Inside each flat tube of an oil cooler, something must spread and stir the oil and also stop pressure from swelling the tube. The tube's walls are 0.6 mm stainless 304, with flat floors 2.6 mm apart and 133.2 mm wide; the sides slope out to 137.9 mm at mid-height. Between the stops, each floor has 91 dimples pressed outward, 20 mm apart in 13 columns along the tube and 7 rows across, centred on the tube; each leaves a hollow 6.3 mm across. Measured from the tube's centre, the feet of four inward stops on each floor begin at x = ±164.3 mm, y = ±62 mm, and the oil ports are centred at x = ±188 mm. The space beyond the stops must stay open as a header. Each tube passes 12.5 litres a minute lengthwise, at 10 bar and up to 150 °C, and is proof-tested at 15 bar. With eight tubes to a core, 160,000 are needed a year.

This is an offset strip fin, lanced and folded from 0.2 mm stainless 304 strip so that it expands with the tube. Its flat crests are brazed to both floors, which makes every web a tie. At a 3.3 mm pitch the webs carry 1.5 x 3.3 / 0.2 = 25 MPa at proof. The crests are not brazed over the dimples' hollows, so a web that crosses the middle of one is held over only 8 - 6.3 = 1.7 mm of its length. If its whole load went through there, it would carry 25 x 8 / 1.7 = 118 MPa, still below the 140 MPa or so at which annealed 304 yields at 150 °C.

Rows are 8 mm long, and every second one sits half a pitch aside. Each new edge restarts the oil's slow layer at the wall, and the offset lets oil move sideways. The free section is about 300 mm², so the oil moves at 0.7 m/s.

Forty-one rows make 328 mm, which leaves 0.3 mm to the stops at each end. The width of 132.2 mm leaves 0.5 mm of flat floor on each side. Square-cut edges cannot follow the sloped sides, so some oil slips past there.

CAD program (FreeCAD, mm):

```python
"""Turbulator. Offset strip fin: rows of square waves, every second one half a pitch aside. It ties the tube's walls together. Its length runs along y here, and the tube's centre is at (66, 164, 1.3)."""

import FreeCAD as App
import Part
from FreeCAD import Vector

OIL_GAP = 2.6
FIN_SHEET, FIN_PITCH, FIN_WALLS, FIN_ROW = 0.2, 3.3, 41, 8
FIN_L = 328  # the fin machine cuts it square, so it ends at a narrow header before each port
FIN_SPAN = (FIN_WALLS - 1) * FIN_PITCH


def fin_row(shift):
    walls = [
        Part.makeBox(FIN_SHEET, FIN_ROW, OIL_GAP, Vector(shift + i * FIN_PITCH - FIN_SHEET / 2, 0, 0))
        for i in range(FIN_WALLS)
    ]
    flats = [
        Part.makeBox(FIN_PITCH, FIN_ROW, FIN_SHEET, Vector(shift + i * FIN_PITCH, 0, 0 if i % 2 else OIL_GAP - FIN_SHEET))
        for i in range(-1, FIN_WALLS - 1)
    ]
    wave = walls[0].multiFuse(walls[1:] + flats)
    span = Part.makeBox(FIN_SPAN + FIN_SHEET, FIN_ROW, OIL_GAP, Vector(-FIN_SHEET / 2, 0, 0))
    return wave.common(span).removeSplitter()


rows = fin_row(0), fin_row(FIN_PITCH / 2)
strips = [rows[i % 2].translated(Vector(0, i * FIN_ROW, 0)) for i in range(FIN_L // FIN_ROW)]
fin = strips[0].multiFuse(strips[1:]).removeSplitter()

result = fin
Part.show(result)
```
